- Gives a gloved hand a fixed mark to feel under the end frame of a rail cart, straight above the stop button.
- Datum: the frame tube's underside, at its outer face. The tube's corner between the two has a radius of 9 mm. The button's centre is 140 mm below the datum and 47 mm to one side of the cart's centre line.
- A control drawer slides out underneath. Its highest fitting passes 43 mm below the datum.
- The mark must not stand out past the frame's face.
- Load: a hand's pull, or a knock.
- Indoor hall with dust and splashes; 40 needed a year.

The mark has to survive knocks and never come loose, so it is a plain piece of S235 flat bar welded to the tube and painted with it.

I make it 80 mm long, about a hand's width, and centre it over the button. It is 8 mm thick, which a glove can feel, and it leaves 35 mm above the drawer's highest fitting. It is 30 mm deep, with its front edge flush with the frame's face. Under the tube's rounded corner the front 9 mm stand free, and the other 21 mm lie flat on the tube, so the weld runs along the back edge and the last 21 mm of both ends.

Sawing to length and taking the burrs off the ends, which a hand will feel along, are the only work on it before welding. It needs no holes.

The model, in OpenSCAD:

```openscad
// Recess tab, about its own middle: z = 4 lies on the frame tube's underside, y = 15 is flush with its outer face.

$fn = 96;

RECESS_TAB_L = 80;
RECESS_TAB_W = 30;
RECESS_TAB_T = 8;

cube([RECESS_TAB_L, RECESS_TAB_W, RECESS_TAB_T], center = true);
```
